The cutting deck of a robotic mower hangs on two parallel links, and a pin at each link's end serves as its hinge: four a mower, 120,000 a year. Each pin passes through two outer cheeks, 45.6 mm over their outsides, with the link between them; all bores are reamed in line to 5 mm. The link swings 15 to 16° to either side of level when the cutting height changes or the deck rides over a root. If the deck runs against a fixed stump at full drive, one pin carries about 650 N, shared between its two ends. It works in a housing that may be damp, and must come out again for repair.

With 650 N on two shear planes, a 4.96 mm pin sees 325 / 19.3 = 17 MPa. Bending asks far more. The link bears on the pin by an eye inside each cheek, and from the middle of the cheek to the middle of the eye is 6.3 mm: 325 × 6.3 = 2,050 N mm, over a section modulus of 12.0 mm³, makes 171 MPa. Even soft 304 yields only at about 205 MPa, so the pin stays straight, with a fifth in hand. The diameter follows from the bores, with 0.04 mm of play, so that the deck doesn't rattle or tilt.

At 120,000 a year a headed wire pin wastes almost nothing. Stainless 304 can be headed cold and needs no plating that would wear off in the bores.

An 8 mm head, 1.6 mm high, stops one end. At the other a rolled groove, 4 mm across and 0.75 mm wide, takes a standard E-clip, which comes off with a screwdriver. Head and groove stand 46 mm apart, 0.4 mm more than the cheeks, so that the clip never pinches the joint. A 2.4 mm tail beyond the groove supports the clip, and its chamfer leads the pin through the bores.

The model, in build123d:

```python
"""Link pin."""

from build123d import *

LINK_W = 40
LINK_PIN = 5
LINK_CHEEK = 2.5


def clip_pin(d, grip, groove, width, head, height):
    """A headed pin with a groove for an E-clip, from the tip up; the head bears on z = 0."""
    end = -grip - width - 2.4
    return [(d / 2 - 0.6, end), (d / 2, end + 0.6), (d / 2, -grip - width), (groove / 2, -grip - width), (groove / 2, -grip), (d / 2, -grip), (d / 2, 0), (head / 2, 0), (head / 2, height - 0.5), (head / 2 - 0.5, height)]


LINK_PIN_SIZES = (LINK_PIN - 0.04, LINK_W + 2 * LINK_CHEEK + 1, 4, 0.75, 8, 1.6)  # DIN 6799 4
profile = clip_pin(*LINK_PIN_SIZES)
socket = None

with BuildPart() as pin:
    with BuildSketch(Plane.XZ):
        Polygon((0, profile[0][1]), *profile, (0, profile[-1][1]), align=None)
    revolve()
    if socket:
        with BuildSketch(Plane.XY.offset(profile[-1][1])):
            RegularPolygon(socket[0] / 2, 6, major_radius=False)
        extrude(amount=-socket[1], mode=Mode.SUBTRACT)

result = pin.part
```
